- Drives a slow gear 1.95 m across in a heavy welding positioner. Twelve a year.
- The gear has 120 standard teeth of module 16, pressure angle 20°, 152.4 mm wide, without profile shift. Shaft centres are 1,104 mm apart.
- The ratio must be at least 7:1.
- Worst tooth force at rated load 210 kN, shaft torque 28.6 kN m; when the motor stalls, 478 kN and 65 kN m. Both directions.
- Shaft: 140 mm, with room for standard keys of 36 x 20 x 140 mm, seated 12 mm deep, as many as needed.
- Greased, open to shop dust, about 2 rpm at most.
- It must come off its shaft in the field. The maker's gear hobber stops at module 6.

Eighteen plain teeth would fit the centres but give only 6.7:1. Seventeen give 7.06:1. Their plain centres would be 1,096 mm, and a profile shift of half a module makes up the other 8 mm. The shift also thickens the tooth roots.

Over the full 152.4 mm, 210 kN is 86 MPa per module and width, before the form factor, and a stall's 478 kN is 196 MPa. Few teeth with many contacts want a hard surface, so the steel is 42CrMo4 with induction-hardened teeth. With a form factor of 2.2, a stall bends the teeth with about 430 MPa; the core, quenched and tempered to about 30 HRC, yields near 700 MPa. The teeth are milled, as they are far beyond the hobber.

The bore is ground to 139.91 mm and shrunk on. If the keys alone carried a stall, one would bear 65 kN m/70 mm over 104 x 10 mm, about 900 MPa. So there are two keyways, 180° apart, which halve it. About 44 mm of steel remains between their corners and the tooth roots.

Two M16 holes in the face take a puller, but the pinion must be warmed first. Cold, the shrink fit presses with about 45 MPa on 56,000 mm² and takes some 380 kN to pull off at a friction of 0.15, while two M16 screws of class 10.9 bear 260 kN. At 80 °C above the shaft the bore has grown by 0.13 mm, and the pinion slides off.

The model, in FreeCAD:

```python
"""Pinion."""

from math import atan, cos, degrees, hypot, pi, radians, sin, sqrt, tan
import FreeCAD as App
import Part
from FreeCAD import Vector

T152 = 152.4
PITCH = {3: 0.5, 5: 0.8, 6: 1, 8: 1.25, 10: 1.5, 12: 1.75, 16: 2, 20: 2.5, 24: 3, 42: 4.5}  # ISO 261 coarse threads
LEAD_IN = 1  # chamfer on turned edges
SIDES = (1, -1)
MODULE = 16
PRESSURE = 20
PINION_TEETH = 17
PINION_SHIFT = 0.5
PINION_THINNING = 0.3
PINION_ROOT_R = 8.2
PULLER_R, PULLER_TOOTH = 97, 4  # two M16 holes in each pinion
SHRINK = 0.09
SHAFT_D = 140
KEY_W = 36
KEY_H = 20
KEY_SEAT = 12
KEYWAY_REACH, KEYWAY_R = SHAFT_D / 2 - KEY_SEAT + KEY_H + 0.4, 0.5
KEY_ANGLES = (0, 180)  # two keys, fitted to bear together

ORIGIN, AXIS = Vector(0, 0, 0), Vector(0, 0, 1)


def polar(radius, angle, z=0):
    return Vector(radius * cos(radians(angle)), radius * sin(radians(angle)), z)


def tapped(solid, points, size, depth):
    """Blind tapped holes into an upper face, drilled two pitches deeper than the thread."""
    for p in points:
        solid = solid.cut(Part.makeCylinder(size / 2, depth, p, -AXIS))
        solid = solid.cut(Part.makeCylinder((size - PITCH[size]) / 2, depth + 2 * PITCH[size], p, -AXIS))
    return solid


def turned(profile):
    """An outline of (radius, z), revolved about Z."""
    points = [Vector(r, 0, z) for r, z in profile]
    return Part.Face(Part.makePolygon(points + points[:1])).revolve(ORIGIN, AXIS, 360)


def ground_bore(diameter, length):
    r, c = diameter / 2, LEAD_IN
    return turned([(0, 0), (r + c, 0), (r, c), (r, length - c), (r + c, length), (0, length)])


def flank(module, teeth, shift, thinning, root):
    """The +Y flank of a tooth gap on the X axis: the centre of its round root, and five points of the involute from there to just past the tip."""
    angle, pitch = radians(PRESSURE), module * teeth / 2
    base = pitch * cos(angle)
    half = (pi * module / 2 - 2 * shift * module * tan(angle) + thinning) / 2 / pitch - tan(angle) + angle
    over_pin = (3 * (root / base - half)) ** (1 / 3)
    for _ in range(8):
        over_pin -= (tan(over_pin) - over_pin - root / base + half) / tan(over_pin) ** 2
    low, high = tan(over_pin) - root / base, sqrt(((pitch + module * (1.1 + shift)) / base) ** 2 - 1)
    rolls = [low + (high - low) * k / 4 for k in range(5)]
    return base / cos(over_pin), [polar(base * hypot(1, t), degrees(half + t - atan(t))) for t in rolls]


def tooth_gap(module, teeth, shift, thinning, root):
    centre, upper = flank(module, teeth, shift, thinning, root)
    lower = [Vector(p.x, -p.y, 0) for p in upper]
    edges = [Part.Arc(lower[0], Vector(centre - root, 0, 0), upper[0]).toShape()]
    edges += [Part.Arc(*points).toShape() for points in (upper[:3], upper[2:])]
    edges += Part.makePolygon([upper[4], Vector(upper[4].x + module, 0, 0), lower[4]]).Edges
    edges += [Part.Arc(*points).toShape() for points in (lower[:1:-1], lower[2::-1])]
    return Part.Face(Part.Wire(edges))


def pinion_outline():
    """With a tooth on the +X axis."""
    gap = tooth_gap(MODULE, PINION_TEETH, PINION_SHIFT, PINION_THINNING, PINION_ROOT_R)
    gaps = [gap.rotated(ORIGIN, AXIS, (k + 0.5) * 360 / PINION_TEETH) for k in range(PINION_TEETH)]
    tip = Part.Circle(ORIGIN, AXIS, MODULE * (PINION_TEETH / 2 + 1 + PINION_SHIFT)).toShape()
    # the circle starts in a gap, so that no tooth tip is split
    disc = Part.Face(Part.Wire(tip)).rotated(ORIGIN, AXIS, 180 / PINION_TEETH)
    return disc.cut(gaps).Faces[0]


part = pinion_outline().extrude(Vector(0, 0, T152))
part = part.cut(ground_bore(SHAFT_D - SHRINK, T152))
part = tapped(part, [polar(PULLER_R, s * PULLER_TOOTH * 360 / PINION_TEETH, T152) for s in SIDES], 16, 32)

keyway = Part.makeBox(KEYWAY_REACH, KEY_W, T152, Vector(0, -KEY_W / 2, 0))
keyway = keyway.makeFillet(KEYWAY_R, [e for e in keyway.Edges if e.BoundBox.ZLength > T152 / 2])
for angle in KEY_ANGLES:
    part = part.cut(keyway.rotated(ORIGIN, AXIS, angle))

result = part
Part.show(result)
```
